Fixed pedestal under a robot's first axis. Datum: turning axis, stand top z = 0, x forward.
- Stand: M16 on a 410 circle at 0, 120, 240°; 25 mm bushes, 8 high, at the last two.
- Reducer: 212 pilot, 18 deep, flange at z = 118; twelve M10 on 232, at ±30 to ±130° by 20°.
- Connector box: x = -228; M6 at y ±103, z 55 and 155; opening 168 x 122 round z = 103.
- Stop dog: M10 pivot (-214, 0, 181), swings 33° each way; 30 x 18 buffers, M8, at (-198, ±35.6, 181).
- 36 mm stop pin circles at radius 166 above z = 162.
- Bottom cover 344 x 2, six M6 on 328 from 30°.
- Gauge pin 6 along x at y = -90, z = 241; earth M6 at (-194, 50, 108).

Peak 2,400 Nm turning, 4.2 kNm tipping. A cable coil lies inside. 3,000 a year.

Feet, reducer seat, cable room and stop posts all meet here, so one hollow casting replaces a weldment. Ductile iron takes the blows of the stop without cracking. It is sand-cast upside down round a single core and milled from below, above and behind.

Tipping pulls one foot screw with up to 4,200 / 0.3075 = 13.7 kN. Each foot is therefore 35 thick and tied to the body by two ribs. The wall is about 20 mm just above the feet.

One bush sits in a round seat. The other has a 27 x 25 slot along the line between them, so it only clocks the base and their spacing can vary.

The rear box rises to 180 to carry the dog. Its front is hollowed to leave over 6 mm round the pin's path. Only the buffers' bosses and the 38 mm posts behind them come closer, 2 to 3 mm outside that path. A slim post carries the gauge hole.

The model, in CadQuery:

```python
"""Base."""

import math
import cadquery as cq


class Cut:
    """A machined feature that opens toward way. A face lies at its places and clears depth above them; all others go depth down from there.
    kind: face, pocket, seat (a bored fit), slot, spot, drill, ream or tap.
    size: a diameter, (length, width, corner), or a slot's (length, width, angle)."""

    def __init__(self, kind, size, depth, places, way):
        self.kind = kind
        self.size = size
        self.depth = depth
        self.places = places
        self.way = way


FORE = (1, 0, 0)
AFT = (-1, 0, 0)
LEFT = (0, 1, 0)
UP = (0, 0, 1)
DOWN = (0, 0, -1)
CENTRE = [(0, 0)]


def ring(diameter, angles, centre=(0, 0)):
    return [(centre[0] + diameter / 2 * math.cos(math.radians(a)), centre[1] + diameter / 2 * math.sin(math.radians(a))) for a in angles]


def grid(us, vs):
    return [(u, v) for u in us for v in vs]


def on_x(x, points):
    return [(x, y, z) for y, z in points]


def on_z(z, points):
    return [(x, y, z) for x, y in points]


PITCH = {3: 0.5, 4: 0.7, 5: 0.8, 6: 1, 8: 1.25, 10: 1.5, 12: 1.75, 16: 2, 20: 2.5}
CLEAR = {3: 3.4, 4: 4.5, 5: 5.5, 6: 6.6, 8: 9, 10: 11, 12: 13.5, 16: 18.5}
LEAD_IN = 0.5
DRILL_POINT = 140
GAUGE_PIN = 6
SEAM = 2
MAIN_REDUCER = {"case": 212, "flange_circle": 232}
BASE_RING = [side * a for side in (1, -1) for a in range(30, 131, 20)]
BASE_TOP, BASE_RIM, FOOT_HIGH, FOOT_WIDE, FOOT_REACH = 118, 10, 35, 84, 230
FOOT_ANGLES = (0, 120, 240)
FOOT_HOLES = ring(410, FOOT_ANGLES)
BASE_PROFILE = [(0, 5), (182, 5), (180, 58), (172, 76), (126, 112), (125, 121), (0, 121)]
BASE_ROOM = [(0, -20), (146, -20), (146, 20), (160, 32), (160, 52), (154, 66), (124, 86), (102, 86), (102, 150), (0, 150)]
BASE_REAR, REAR_WIDE, REAR_HIGH, SYNC_POST = -228, 226, 180, (-214, -90, 248)
BUSH_SLOT = (27, 25, 90)  # the second bush only clocks the base
BOTTOM_COVER = 344
BOTTOM_SEAL = (296, 314)
BOTTOM_SCREWS = ring(328, range(30, 360, 60))
BOX_MID = 105
BOX_SCREWS = grid((-103, 103), (BOX_MID - 50, BOX_MID + 50))
REAR_OPENING, OPENING_MID = (168, 122, 14), 103
BASE_EARTH = (-194, 50, 108)
TURN_GAUGE = (-172, SYNC_POST[1], 241)
DOG_AT = (-214, 0)
DOG_SEAT = 181
DOG_SWING = math.radians(33)
DOG_WIDE = 12
DOG_BUFFER, BUFFER_ALONG, DOG_POST, DOG_POSTS = (30, 18), 33, 38, grid((-200,), (-51, 51))  # the posts stand just outside the pin's path and back the dog
BUFFER_ASIDE = (DOG_WIDE + DOG_BUFFER[0]) / 2
BUFFER_AT = (DOG_AT[0] + BUFFER_ALONG * math.cos(DOG_SWING) - BUFFER_ASIDE * math.sin(DOG_SWING),
             DOG_AT[1] + BUFFER_ALONG * math.sin(DOG_SWING) + BUFFER_ASIDE * math.cos(DOG_SWING))
DOG_BUFFERS = grid((BUFFER_AT[0],), (-BUFFER_AT[1], BUFFER_AT[1]))


def axis_at(point, way):
    """A frame whose Z runs along way."""
    return cq.Location(cq.Plane(point, LEFT if abs(way[0]) > 0.9 else FORE, way))


def spun(profile, point=(0, 0, 0), way=UP):
    """A (radius, height) profile revolved about way."""
    solid = cq.Workplane("XZ").polyline(profile).close().revolve(360, (0, 0, 0), (0, 1, 0))
    return solid.val().moved(axis_at(point, way))


def boss(diameter, high, top, way, draft=4):
    """A drafted round boss whose top lies at top."""
    return spun([(0, -high), (diameter / 2 + high * math.tan(math.radians(draft)), -high), (diameter / 2, 0), (0, 0)], top, way)


def rounded(length, width, corner):
    return cq.Sketch().rect(length, width).vertices().fillet(corner)


def pad(size, high, top, way, draft=0):
    """A rounded rectangle (length, width, corner) at top, which widens by its draft over high below it."""
    grow = high * math.tan(math.radians(draft))
    if draft:
        low = rounded(size[0] + 2 * grow, size[1] + 2 * grow, size[2] + grow).moved(cq.Location((0, 0, -high)))
        solid = cq.Workplane("XY").placeSketch(low, rounded(*size)).loft(ruled=True)
    else:
        solid = cq.Workplane("XY").placeSketch(rounded(*size)).extrude(-high)
    return solid.val().moved(axis_at(top, way))


def blend(casting, feature, radius):
    """Adds a feature to the casting, with a fillet where the two meet."""
    old = cq.Compound.makeCompound(casting.edges().vals() + feature.Edges())
    return (
        casting.union(feature)
        .edges()
        .filter(lambda e: cq.Vertex.makeVertex(*e.positionAt(0.5).toTuple()).distance(old) > 0.01)
        .fillet(radius)
    )


def cutter(cut):
    """What one cut takes away, with its place at the origin and its way along Z."""
    top, floor = (cut.depth, 0) if cut.kind == "face" else (0, -cut.depth)
    if cut.kind == "slot":
        return cq.Workplane("XY").slot2D(*cut.size).extrude(floor).val()
    if isinstance(cut.size, tuple):
        return pad(cut.size, cut.depth, (0, 0, top), UP)
    r, point = cut.size / 2, 1 / math.tan(math.radians(DRILL_POINT / 2))
    if cut.kind == "seat":
        return spun([(0, 0), (r + LEAD_IN, 0), (r, -LEAD_IN), (r, floor), (0, floor)])
    if cut.kind in ("drill", "ream"):
        return spun([(0, 0), (r, 0), (r, floor), (0, floor - r * point)])
    if cut.kind == "tap":
        core, end = r - PITCH[cut.size] / 2, floor - 2 * PITCH[cut.size]
        return spun([(0, 0), (r, 0), (r, floor), (core, floor), (core, end), (0, end - core * point)])
    return cq.Workplane("XY").workplane(offset=floor).circle(r).extrude(top - floor).val()


def machine(part, cuts):
    """Takes the cuts from the part."""
    tools = [cutter(cut).moved(axis_at(place, cut.way)) for cut in cuts for place in cut.places]
    return part.cut(cq.Workplane("XY").newObject(tools), clean=False)


BASE_CUTS = [
    Cut("face", 130, 8, on_z(0, FOOT_HOLES), DOWN),
    Cut("pocket", BOTTOM_COVER + 4, BASE_RIM, on_z(0, CENTRE), DOWN),
    Cut("pocket", BOTTOM_SEAL[1] + 2, SEAM, on_z(BASE_RIM, CENTRE), DOWN),
    Cut("drill", CLEAR[16], FOOT_HIGH + 6, on_z(0, FOOT_HOLES), DOWN),
    Cut("seat", BUSH_SLOT[1], 9, on_z(0, FOOT_HOLES[1:2]), DOWN),
    Cut("slot", BUSH_SLOT, 9, on_z(0, FOOT_HOLES[2:]), DOWN),
    Cut("tap", 6, 13, on_z(BASE_RIM, BOTTOM_SCREWS), DOWN),
    Cut("pocket", 290, 4, on_z(BASE_TOP + 4, CENTRE), UP),
    Cut("seat", MAIN_REDUCER["case"], 21, on_z(BASE_TOP, CENTRE), UP),
    Cut("pocket", 34, 8, on_z(FOOT_HIGH + 8, FOOT_HOLES), UP),
    Cut("tap", 10, 21, on_z(BASE_TOP, ring(MAIN_REDUCER["flange_circle"], BASE_RING)), UP),
    Cut("spot", 22, 16, on_z(102, grid((0,), (-154, 154))), UP),
    Cut("tap", 12, 11, on_z(86, grid((0,), (-154, 154))), UP),
    Cut("pocket", (40, 46, 11), 3, on_z(DOG_SEAT + 3, [DOG_AT]), UP),
    Cut("tap", 10, 19, on_z(DOG_SEAT, [DOG_AT]), UP),
    Cut("pocket", DOG_BUFFER[0] + 0.4, DOG_BUFFER[1] + 1, on_z(DOG_SEAT + DOG_BUFFER[1] + 1, DOG_BUFFERS), UP),
    Cut("tap", 8, 12, on_z(DOG_SEAT, DOG_BUFFERS), UP),
    Cut("spot", 12, 4, [(SYNC_POST[0] - 12, *TURN_GAUGE[1:])], AFT),
    Cut("ream", GAUGE_PIN, 20, [(SYNC_POST[0] - 8, *TURN_GAUGE[1:])], AFT),
    Cut("face", (REAR_WIDE + 10, REAR_HIGH + 10, 2), 12, [(BASE_REAR, 0, REAR_HIGH / 2)], AFT),
    Cut("tap", 6, 15, on_x(BASE_REAR, BOX_SCREWS), AFT),
    Cut("spot", 20, 4, [(BASE_EARTH[0] - 4, *BASE_EARTH[1:])], AFT),
    Cut("tap", 6, 10, [BASE_EARTH], AFT),
]


def base_leg():
    """The foot on +X with its sole and its two drafted ribs."""
    foot = pad((116, FOOT_WIDE, 22), FOOT_HIGH - 3, (FOOT_REACH - 60, 0, FOOT_HIGH + 2), UP, 3)
    sole = pad((62, FOOT_WIDE - 4, 20), 8, (FOOT_REACH - 34, 0, -3), DOWN, 8)
    front = FOOT_REACH - 14
    rib = (
        cq.Workplane("XZ")
        .polyline([(107.3, 20), (front + 0.05 * (FOOT_HIGH - 20), 20), (front, FOOT_HIGH), (front + FOOT_HIGH - 114, 114), (112, 114)])
        .close()
        .extrude(20, both=True)
        .intersect(cq.Workplane("YZ").polyline([(-8, 20), (8, 20), (3.3, 114), (-3.3, 114)]).close().extrude(300))
        .edges()
        .fillet(2.5)
    )
    return cq.Workplane(obj=foot).union(sole).union(rib.translate((0, 33, 0))).union(rib.translate((0, -33, 0)))


def base_casting():
    # Rear box, hollowed at its front for the path of the stop pin
    base = (
        cq.Workplane(obj=pad((150, REAR_WIDE - 6, 6), REAR_HIGH - 5, (BASE_REAR + 73, 0, REAR_HIGH), UP, 1.2))
        .faces(">Z")
        .edges()
        .fillet(4)
        .cut(spun([(0, 100), (166, 100), (172, 122), (200, 182), (0, 182)]))
    )
    base = blend(base, spun(BASE_PROFILE), 8)
    base = base.union(pad((23, 36, 5), 7, (*DOG_AT, DOG_SEAT + 2), UP, 3))
    for post, seat in zip(on_z(DOG_SEAT + DOG_BUFFER[1], DOG_POSTS), on_z(DOG_SEAT + 2, DOG_BUFFERS)):
        base = base.union(boss(DOG_POST, 48, post, UP, 1.5)).union(boss(26, 30, seat, UP, 1.5))
    base = blend(base, boss(20, SYNC_POST[2] - REAR_HIGH + 8, SYNC_POST, UP, 1.5), 3)
    for place in on_z(BASE_TOP + 2.5, ring(MAIN_REDUCER["flange_circle"] + 14, BASE_RING)):
        base = base.union(boss(28, 32, place, UP, 10))
    leg = base_leg()
    for angle in FOOT_ANGLES:
        base = base.union(leg.rotate((0, 0, 0), (0, 0, 1), angle))
    return base


def base_room():
    return (
        cq.Workplane(obj=pad((110, 180, 12), 146, (BASE_REAR + 69, 0, 166), UP))
        .cut(spun([(0, 86), (178, 86), (186, 120), (210, 170), (0, 170)]))
        .union(spun(BASE_ROOM))
        .union(pad(REAR_OPENING, 58, (BASE_REAR - 40, 0, OPENING_MID), AFT))
        .cut(boss(16, 26, (BASE_EARTH[0] - 2, *BASE_EARTH[1:]), AFT))
    )


result = machine(base_casting().cut(base_room()), BASE_CUTS)
```
